Job: to slow a toy robot's 120 rpm camshaft to the 6 rpm that times its manoeuvres.

- It sits on a 2 mm steel shaft, with a knurled length in the middle.
- It drives a moulded nylon wheel with 20 straight teeth, module 0.5, 20 degrees. The face is 2.3 mm wide, the tip radius 5.5 mm, and the teeth are 0.59 mm thick at the pitch line.
- The two axes cross at right angles, 7.6 mm apart.
- On the shaft there is room for 8 mm of length, centred on the wheel.
- The wheel can be loaded with up to 28 mN m when a child twists the robot's body. It must not drive the shaft backward.
- Greased, indoors, 50,000 pieces a year.

From 120 to 6 rpm is 20:1, so a 20-tooth wheel wants a single thread. With a 5 mm pitch diameter and a lead of 1.57 mm, the lead angle is 5.7 degrees. The wheel can't drive it back while friction stays above about 0.1, which I would test with the grease.

Twisted by hand, the wheel pushes along the shaft with 28 / 5 = 5.6 N. A pressed-on brass sleeve takes that easily, and brass can be turned and threaded from bar without a mould that unscrews.

The outside is 6 mm and the thread is 1.1 mm deep, which leaves 0.2 mm under the wheel's tips and 0.9 mm of metal over the 2 mm bore. The wheel's teeth are straight, so they lie askew in the groove by up to 2.3 x tan 5.7° = 0.23 mm. I make the groove 0.94 mm wide at the pitch line, 0.35 mm more than the tooth. The length is 7 mm, over four turns of thread.

The part in FreeCAD (millimetres):

```python
"""Worm. One start, right-handed; at z = 0 its groove looks along +x."""

import FreeCAD as App
import Part
from FreeCAD import Vector
from math import pi, radians, tan

MODULE = 0.5
SHAFT_D = 2
WORM_D, WORM_L = 5, 7


def lean(angle):
    return tan(radians(angle))


PINION_BORE = SHAFT_D
WORM_LEAD, WORM_OD, WORM_DEPTH, WORM_ROOT_W = pi * MODULE, WORM_D + 2 * MODULE, 2.2 * MODULE, 0.5

root, over = WORM_OD / 2 - WORM_DEPTH, WORM_DEPTH + 0.1
flare = WORM_ROOT_W / 2 + over * lean(20)
section = Part.makePolygon([
    Vector(root, 0, -WORM_ROOT_W / 2),
    Vector(root + over, 0, -flare),
    Vector(root + over, 0, flare),
    Vector(root, 0, WORM_ROOT_W / 2),
    Vector(root, 0, -WORM_ROOT_W / 2),
])
helix = Part.Wire(Part.makeHelix(WORM_LEAD, WORM_LEAD, root).Edges)
sweep = Part.BRepOffsetAPI.MakePipeShell(helix)
sweep.setBiNormalMode(Vector(0, 0, 1))
sweep.add(section, False, False)
sweep.build()
sweep.makeSolid()
groove = sweep.shape()

part = Part.makeCylinder(WORM_OD / 2, WORM_L, Vector(0, 0, -WORM_L / 2))
part.rotate(Vector(0, 0, 0), Vector(0, 0, 1), 100)
for k in range(-3, 3):
    part = part.cut(groove.translated(Vector(0, 0, k * WORM_LEAD)))
part = part.cut(Part.makeCylinder(PINION_BORE / 2, 2 * WORM_L, Vector(0, 0, -WORM_L)))

result = part.removeSplitter()
Part.show(result)
```
